Two servo motors in each robot need a mount that lets them slide to tension a toothed belt and then locks them. One design serves both; that makes 1,200 a year.

Datum: the motor's axis, x along the belt.

- Motor: 80 mm square, pilot Ø70 and 2.2 high, four M5 threads on Ø90 at 45°, 3.1 kg.
- Casting: four M5 threads at (±15, ±49). The motor's body passes through a window between them.
- Travel: 2 mm each way along x.
- Room: a round recess of Ø120, travel included.
- Load: the belt pulls with up to 350 N along x, 20 mm in front of the motor's face.

Dry indoor air.

The mount is flat, so it is laser cut from 4.76 mm steel and zinc plated, with no bend and no machining.

Its outline is a Ø116 disc trimmed to 84 mm along the belt. Shifted by 2 mm, its corners still lie 0.5 mm inside the Ø120 recess. The Ø70.2 hole centres the motor on its pilot, and the sheet is thick enough to take the pilot's 2.2 mm with 2.6 to spare. Four 5.5 mm holes take the motor's screws.

Four slots, 5.5 wide with 4 mm of travel, lie along the belt. They sit in pairs on both sides of the motor. The two of a pair are 30 mm apart, which takes the belt's tilting moment of 350 × 0.020 = 7 N m. At y = ±49 they are outside the 80 mm body, so the screws meet the casting beside the motor's window.

CAD program (CadQuery, mm):

```python
"""Large motor plate."""

import cadquery as cq

PLATE = 4.76
CLEAR = 5.5
pilot, pcd = 70, 90
SLOT_TRAVEL = 4
LARGE_PLATE, LARGE_SLOTS = (58, 84, 120), [(x, y) for x in (-15, 15) for y in (-49, 49)]  # radius, and the box that trims it

r, length, width = LARGE_PLATE

result = (
    cq.Workplane("XY")
    .circle(r)
    .extrude(PLATE)
    .intersect(cq.Workplane("XY").rect(length, width).extrude(PLATE))
    .faces(">Z")
    .workplane(origin=(0, 0, PLATE))
    .hole(pilot + 0.2)
    .polarArray(pcd / 2, 45, 360, 4)
    .hole(CLEAR)
    .pushPoints(LARGE_SLOTS)
    .slot2D(SLOT_TRAVEL + CLEAR, CLEAR)
    .cutThruAll()
)
```
